Insulating carrier for the two charging contacts under a mobile robot. The dock presses on them from below.

- Two metal contacts, each 50 x 22 mm and 4.76 mm thick, with 5 mm corner radii, lie side by side with centres 52 mm apart. Their long sides run along x. They must not turn or shift.
- Each is held by two screws at x = ±14 mm, inside brass sleeves of 7 mm outside diameter. The sleeves run from the contact's back to the carrier's back face and are 12 mm long.
- The carrier hangs from a sheet-metal seat, flat over 60 x 100 mm. Behind each contact the seat has a window, 46 mm along x and 22 mm wide and centred on the contact, which keeps it clear of the sleeves' ends, the lugs, the 9 mm washers and the nuts. Two M4 screws come down through it on the centre line, at x = ±18 mm, and reach 9.7 mm into the carrier.
- 48 V, 15 A; dock force about 20 N per contact.
- Floor dust, occasional damp mopping.
- Quantity: 400 a year.

Acetal insulates, takes up little water and cuts cleanly, and 400 simple blocks a year don't justify a mould. So the block is milled from plate, 60 x 88 x 14 mm, which fits the flat seat.

Each contact lies in a pocket 2 mm deep with 0.3 mm of play all round. The pocket walls keep it from turning, and its face still stands 2.76 mm clear for the dock. The 2 mm of pocket and the 12 mm sleeves give the block's thickness. About 29 mm of plastic remains between the pockets. The shortest way from live metal is at the back, where the washers lie 4.5 mm from the edges of the seat's windows. That too is ample for 48 V even when dusty.

Four 7.2 mm holes pass the brass sleeves. Contact and lug clamp on metal, so creeping plastic can't loosen the joint. The hanging screws go into two M4 threads cut straight in the acetal. They carry little more than the block's weight, since the dock pushes it against its seat.

CAD program (CadQuery, mm):

```python
"""Contact block. Drawn with its contacts' pockets up."""

import cadquery as cq


def corners(x, y, about=(0, 0)):
    return [(about[0] + sx * x, about[1] + sy * y) for sx, sy in ((1, 1), (-1, 1), (-1, -1), (1, -1))]


CONTACT, CONTACT_Y, CONTACT_SCREW, CONTACT_SINK, CONTACT_BLOCK = (50, 22), 26, 14, 2, (60, 88, 14)
CONTACT_BLOCK_SCREWS = [(-18, 0), (18, 0)]
CONTACT_SLEEVE_HOLE = 7.2


def slab(length, width, low, high, radius, at=(0, 0)):
    return (
        cq.Workplane("XY", origin=(*at, low))
        .rect(length, width)
        .extrude(high - low)
        .edges("|Z")
        .fillet(radius)
    )


length, width, height = CONTACT_BLOCK
block = slab(length, width, 0, height, 5)
for y in (-CONTACT_Y, CONTACT_Y):
    block = block.cut(slab(CONTACT[0] + 0.6, CONTACT[1] + 0.6, height - CONTACT_SINK, height, 5, (0, y)))

block = (
    block.copyWorkplane(cq.Workplane("XY", origin=(0, 0, height)))
    .pushPoints(corners(CONTACT_SCREW, CONTACT_Y))
    .hole(CONTACT_SLEEVE_HOLE)
    .copyWorkplane(cq.Workplane("XY", origin=(0, 0, height)))
    .pushPoints(CONTACT_BLOCK_SCREWS)
    .hole(4)
)

result = block
```
